- Last wheel and output shaft of a hobby servo that turns endlessly; reduction 3.25:1.
- Datum: underside of the lower bearing, z = 0, on the shaft's axis.
- Driving pinion: 8 teeth, module 0.6, 20 degrees, shift +0.5, tip 6.44 mm, centres 10.6 mm, z 0.7 to 6.1. A 13 mm wheel sits on the same axis above it, z 6.1 to 9.7.
- Bearings 6 x 10 x 3 mm: the lower from z 0, its inner ring standing on a post; the upper from z 10.1, its outer ring standing in the case. Ring lands: inner 7.2 mm outside, outer 8.8 mm inside.
- Case hole 6.3 mm, up to z 14.3.
- Wheel hub: 25-tooth spline, 5.9 over tips, 5.4 at roots, z 14.3 to 18.1, held by a 2.6 mm thread-forming screw.
- 0.5 N m in brief stalls, 0.17 lasting; 25 N sideways at z 17.1.
- Greased, indoors. 200,000 a year.

A stall puts 0.5 N m / 7.8 mm = 64 N on the teeth. With 26 teeth and 5.0 mm of face, one tooth alone bends at just under 50 MPa. Unfilled acetal carries that briefly, and moulding makes wheel, shaft and spline in one piece.

The teeth end at z 5.7, leaving 0.4 mm under the 13 mm wheel. That wheel comes within 4.1 mm of the axis, so the hub above the teeth is only 7.6 mm across. It tapers to 7.2 mm, where it meets just the upper bearing's inner ring.

The rings that turn are the tight ones. The lower bearing's outer ring is pressed into a 9.95 mm recess in the gear's underside, and the upper one's inner ring onto a 6.05 mm journal.

The hub is cored from below to z 9.1, which thins the thick middle. The 2.1 mm screw hole comes down to z 10.6, so 1.5 mm stays solid between them. The spline's tip is chamfered to lead the hub on.

The model, in FreeCAD:

```python
"""Output gear."""

import FreeCAD as App
import Part
from FreeCAD import Vector
from math import acos, cos, hypot, pi, radians, sin, sqrt, tan

case_h = 40
wall, inside_r = 1.2, 0.4
lead_in = 0.3
boss_h = 2.2
mesh_4 = (0.6, 10.6, (8, 0.5, 6.44), (26, 0.25, 17.2))
pressure_angle, backlash = 20, 0.07  # both gears of a mesh share its backlash
tip_clearance, root_round = 0.25, 0.4  # in modules
ring_press = 0.05
ring_slip = 0.04
gear_gap = 0.4
board_t = 1
board_z = 3
board_top = board_z + board_t
motor_l = 18
motor_z = board_top + motor_l
motor_seat_h = 1
deck_z = motor_z + motor_seat_h
thrust_h = 0.5
deck_top = deck_z + wall
first_z = deck_top + thrust_h
first_l = 3.9
third_z = first_z + first_l
third_pinion_face = 5.4
bearing_bore, bearing_d, bearing_w = 6, 10, 3  # MR106ZZ
inner_ring_d = 7.2
outer_ring_bore = 8.8
low_bearing_z, top_bearing_z = 27.9, 38
out_wheel_z, out_face, out_skirt_d, out_hub_d, out_core_d, out_core_top = third_z, third_pinion_face - gear_gap, 12.6, 7.6, 4.2, 37
spline_d, spline_root_d, spline_teeth, spline_top = 5.9, 5.4, 25, 46  # standard 25-tooth servo spline
horn_hole_d, horn_hole_l = 2.1, 7.5  # for a 2.6 thread-forming horn screw


def edges_at(shape, z):
    """The edges that lie level at height z."""
    return [e for e in shape.Edges if abs(e.BoundBox.ZMin - z) < 0.001 and abs(e.BoundBox.ZMax - z) < 0.001]


def around(r, angle, z):
    return Vector(r * cos(angle), r * sin(angle), z)


def teeth(mesh, wheel, z):
    """Involute outline of a mesh's wheel (a gap on +x) or pinion (a tooth on +x), radial inside the base circle, with fully rounded roots."""
    module, centres, *gears = mesh
    (count, shift, tip_d), (_, _, mate_tip_d) = gears[wheel], gears[not wheel]
    alpha, step = radians(pressure_angle), 2 * pi / count
    base_r, tip_r, root_r = module * count / 2 * cos(alpha), tip_d / 2, centres - mate_tip_d / 2 - tip_clearance * module
    foot_r = root_r + root_round * module
    first, last = (sqrt(max(r * r - base_r * base_r, 0)) for r in (foot_r, tip_r))
    flank = [hypot(base_r, first + (last - first) * k / 4) for k in range(5)]

    def half(r):
        roll = acos(min(base_r / r, 1))
        return (pi / 2 + 2 * shift * tan(alpha) - backlash / module / 2) / count + tan(alpha) - alpha - tan(roll) + roll

    curves = []
    for k in range(count):
        a = (k + 0.5 * wheel) * step
        rise = [around(r, a - half(r), z) for r in flank]
        fall = [around(r, a + half(r), z) for r in reversed(flank)]
        if foot_r < base_r:
            curves.append(Part.LineSegment(around(foot_r, a - half(foot_r), z), rise[0]))
        curves += [Part.Arc(*rise[:3]), Part.Arc(*rise[2:])]
        curves.append(Part.Arc(rise[-1], around(tip_r, a, z), fall[0]))
        curves += [Part.Arc(*fall[:3]), Part.Arc(*fall[2:])]
        if foot_r < base_r:
            curves.append(Part.LineSegment(fall[-1], around(foot_r, a + half(foot_r), z)))
        curves.append(Part.Arc(around(foot_r, a + half(foot_r), z), around(root_r, a + step / 2, z), around(foot_r, a + step - half(foot_r), z)))
    return Part.Face(Part.Wire([c.toShape() for c in curves]))


def revolved(points):
    """A half section of (radius, height) points, revolved about the upright axis."""
    corners = [Vector(r, 0, z) for r, z in points]
    face = Part.Face(Part.makePolygon(corners + corners[:1]))
    return face.revolve(Vector(0, 0, 0), Vector(0, 0, 1), 360)


def socket(d, mouth, floor):
    """A blind hole, here the screw's, with its lead-in."""
    edge = lead_in if floor > mouth else -lead_in
    return revolved([(0, mouth), (d / 2 + lead_in, mouth), (d / 2, mouth + edge), (d / 2, floor), (0, floor)])


wheel_low, wheel_high = out_wheel_z - low_bearing_z, out_wheel_z + out_face - low_bearing_z
shoulder, neck, tip, core = (z - low_bearing_z for z in (top_bearing_z, case_h + boss_h, spline_top, out_core_top))
journal_r, neck_r, seat_r, step = (bearing_bore + ring_press) / 2, (bearing_bore - ring_slip) / 2, (bearing_d - ring_press) / 2, 2 * pi / spline_teeth

gear = teeth(mesh_4, True, wheel_low).extrude(Vector(0, 0, out_face))
skirt = Part.makeCone(out_skirt_d / 2, out_skirt_d / 2 + 0.1, wheel_low)
shaft = revolved([(0, wheel_high), (out_hub_d / 2, wheel_high), (inner_ring_d / 2, shoulder), (journal_r, shoulder), (journal_r, shoulder + bearing_w),
                  (neck_r, shoulder + bearing_w + lead_in), (neck_r, neck), (0, neck)])
gear = gear.fuse([skirt, shaft]).removeSplitter()
gear = gear.makeFillet(inside_r, [max(edges_at(gear, wheel_high), key=lambda e: e.Length)])

# Spline, chamfered to lead the horn on
corners = [around(d / 2, (k + share) * step, neck) for k in range(spline_teeth)
           for d, share in ((spline_root_d, -0.4), (spline_d, -0.14), (spline_d, 0.14), (spline_root_d, 0.4))]
spline = Part.Face(Part.makePolygon(corners + corners[:1])).extrude(Vector(0, 0, tip - neck))
gear = gear.fuse(spline).removeSplitter()
gear = gear.cut(revolved([(spline_d / 2 - 0.5, tip + 0.1), (spline_d / 2 + 0.1, tip - 0.5), (spline_d / 2 + 0.1, tip + 0.1)]))
gear = gear.cut(socket(horn_hole_d, tip, tip - horn_hole_l))

# Seat of the lower bearing and cored hub
gear = gear.cut(revolved([(0, 0), (seat_r + lead_in, 0), (seat_r, lead_in), (seat_r, bearing_w), (outer_ring_bore / 2, bearing_w),
                          (outer_ring_bore / 2 - lead_in, bearing_w + lead_in), (out_core_d / 2, bearing_w + lead_in),
                          (out_core_d / 2 - 0.4, core), (0, core)]))
gear = gear.makeFillet(2 * inside_r, edges_at(gear, core))

result = gear
Part.show(result)
```
